Two linear vibrators at 100 Hz shake this cradle, which holds a removable steel parts trough of about 0.5 kg when empty, so every gram counts; 200 a year. From the frame's front (x), the lane's middle (y) and the bench (z), the vibrators' tops are at z 108 with M4 threads at x 330 and 558, y ±16, and the trough, 74.8 mm wide over its M5 side nuts, slides in from the rear to x 315, with nuts at z 126: x 325, 347, 510, 530 and 565 on the near side (-y), x 347 and 565 on the far side. A clear spout in front is held by M3 screws from above at x 328, y ±28.5, and needs the lane's middle free before x 317, while a gate's M4 height screw presses down at x 306, y -38.75, z 137.

Mass decides the material. In 2.5 mm 5052 aluminium the carrier weighs about 0.24 kg; in steel it would be nearly three times that, and the vibrators would shake it instead of the parts. This alloy also folds without cracking.

It is a channel 80.4 mm wide outside, so 75.4 mm inside leaves the trough 0.3 mm at each side. Folding holds that width only to about ±0.2 mm, so a channel ordered at 75 mm can come out at 74.8 mm and jam the trough, which is folded too and can itself reach 75.0 mm over its nuts. So the drawing asks for 75.2 to 75.6 mm inside; the screws then draw each wall in by 0.5 mm at most, against a trough of 74.6 mm. The rear is open for the trough to slide in. Clearance holes of 5.5 mm in both walls let screws clamp the walls against the trough's nuts, which makes the two one stiff box.

In front of x 317 the floor is cut back to a narrow strip, which frees the room for the spout. Only the near wall runs on, to x 289, and its upper edge at z 137 is the stop for the gate's screw. The spout's screws go into clinch nuts in the floor. The near wall also has a rounded ear at the rear and four 3 mm holes.

CAD program (build123d, mm):

```python
"""Trough carrier. Light, and open at the rear; its near wall runs on beside the spout, and bears the gate's stop.

Here y counts from the frame's middle, so the lane's middle lies at y -100.
"""

from build123d import *

BODY_TOP = 72
LANE_Y = -100
LANE_W = 80.4  # outside; inside it is 75.4, to be folded within 0.2, so that the widest trough still slides in
LANE_T = 2.5
VIBRATOR_XS, VIBRATOR_H, VIBRATOR_TAPS = (330, 558), 36, [(0, -16), (0, 16)]
LANE_X, LANE_END, LANE_Z, LANE_TOP = 289, 591, BODY_TOP + VIBRATOR_H, 137
TROUGH_SCREW_XS, FAR_SCREW_XS, TROUGH_SCREW_Z = (325, 347, 510, 530, 565), (347, 565), 126
LANE_EAR_Z, LANE_EAR_D, LANE_EAR_OUT = 121, 11, 8.5
LANE_HOLES = [(311, 119), (548, 119), (579, 119), (LANE_END + LANE_EAR_OUT - LANE_EAR_D / 2, LANE_EAR_Z)]
GATE_X = 317
SPOUT_SCREWS = [(328, LANE_Y - 28.5), (328, LANE_Y + 28.5)]
CLEAR = {2.5: 2.9, 3: 3.4, 4: 4.5, 5: 5.5, 6: 6.6}
CLINCH = {3: (4.2, 6.3, 1.5), 4: (5.4, 7.9, 2), 5: (6.4, 8.7, 2)}  # shank, body, height
CENTRE = [(0, 0)]


def level(z):
    return Plane.XY.offset(z)


def shifted(spots, x, y):
    return [(a + x, b + y) for a, b in spots]


def drill(face, d, depth, spots=CENTRE):
    with Locations(face), Locations(*spots):
        Cylinder(d / 2, depth, align=(Align.CENTER, Align.CENTER, Align.MAX), mode=Mode.SUBTRACT)


def outline(corners):
    """A face through corners (x, y), or (x, y, radius) where one is rounded."""
    with BuildSketch(mode=Mode.PRIVATE) as sketch:
        Polygon(*(c[:2] for c in corners), align=None)
        for x, y, radius in (c for c in corners if len(c) == 3):
            fillet(sketch.vertices().sort_by_distance((x, y, 0))[0], radius)
    face = sketch.face()
    return face if face.normal_at().Z > 0 else -face


def leaf(face, corners, t, mode=Mode.ADD):
    extrude(face * outline(corners), amount=t, dir=face.z_dir, mode=mode)


def bend(face, a, b, angle, t):
    """Bends the sheet on face along a-b, at an inner radius of t, and gives the face of the flange that lies left of a-b."""
    start, end = face.from_local_coords(a), face.from_local_coords(b)
    along = (end - start).normalized()
    hinge = Axis(start + face.z_dir * (2 * t if angle > 0 else -t), along if angle > 0 else -along)
    revolve(Face(Wire.make_polygon([start, end, end + face.z_dir * t, start + face.z_dir * t])), hinge, abs(angle))
    swung = lambda v: v.rotate(Axis((0, 0, 0), hinge.direction), abs(angle))
    return Plane(hinge.position + swung(start - hinge.position), x_dir=along, z_dir=swung(face.z_dir))


def onto(face, points):
    """Points in space as corners on a face; a fourth number is the corner's radius."""
    return [(*tuple(face.to_local_coords(Vector(p[:3])))[:2], *p[3:]) for p in points]


CARRIER_SCREWS = [spot for x in VIBRATOR_XS for spot in shifted(VIBRATOR_TAPS, x, LANE_Y)]


def lane_wall(floor, y, xs, t, top):
    """Bends up the near or the far wall of a channel; top is its upper edge as (x, z), from the rear to the front."""
    ends = [(x, y) for x in xs]
    side = bend(floor, *(ends if y > LANE_Y else reversed(ends)), 90, t)
    leaf(side, onto(side, [(c[0], 0, *c[1:]) for c in [*((x, side.origin.Z) for x in xs), *top]]), t)


LANE_NEAR = Plane.XZ.offset(LANE_W / 2 - LANE_Y)
NEAR_SCREWS, FAR_SCREWS = ([(x, TROUGH_SCREW_Z) for x in xs] for xs in (TROUGH_SCREW_XS, FAR_SCREW_XS))

t, floor = LANE_T, level(LANE_Z)
near, far = LANE_Y - LANE_W / 2 + 2 * t, LANE_Y + LANE_W / 2 - 2 * t
with BuildPart() as carrier:
    leaf(floor, [(LANE_X, near), (LANE_END, near), (LANE_END, far), (GATE_X, far), (GATE_X, near + 8, 3), (LANE_X, near + 8, 2)], t)
    for y, front in ((near, LANE_X), (far, GATE_X)):
        lane_wall(floor, y, (front, LANE_END), t, [(LANE_END, LANE_TOP, 2), (front, LANE_TOP, 4)])
    with BuildSketch(LANE_NEAR), Locations((LANE_END + LANE_EAR_OUT - LANE_EAR_D, LANE_EAR_Z)):
        SlotOverall(2 * LANE_EAR_D, LANE_EAR_D)
    extrude(amount=-t)
    drill(LANE_NEAR, CLEAR[5], t, NEAR_SCREWS)
    drill(LANE_NEAR.offset(t - LANE_W), CLEAR[5], t, FAR_SCREWS)
    drill(LANE_NEAR, 3, t, LANE_HOLES)
    drill(floor.offset(t), CLEAR[4], t, CARRIER_SCREWS)
    drill(floor.offset(t), CLINCH[3][0], t, SPOUT_SCREWS)

result = carrier.part
```
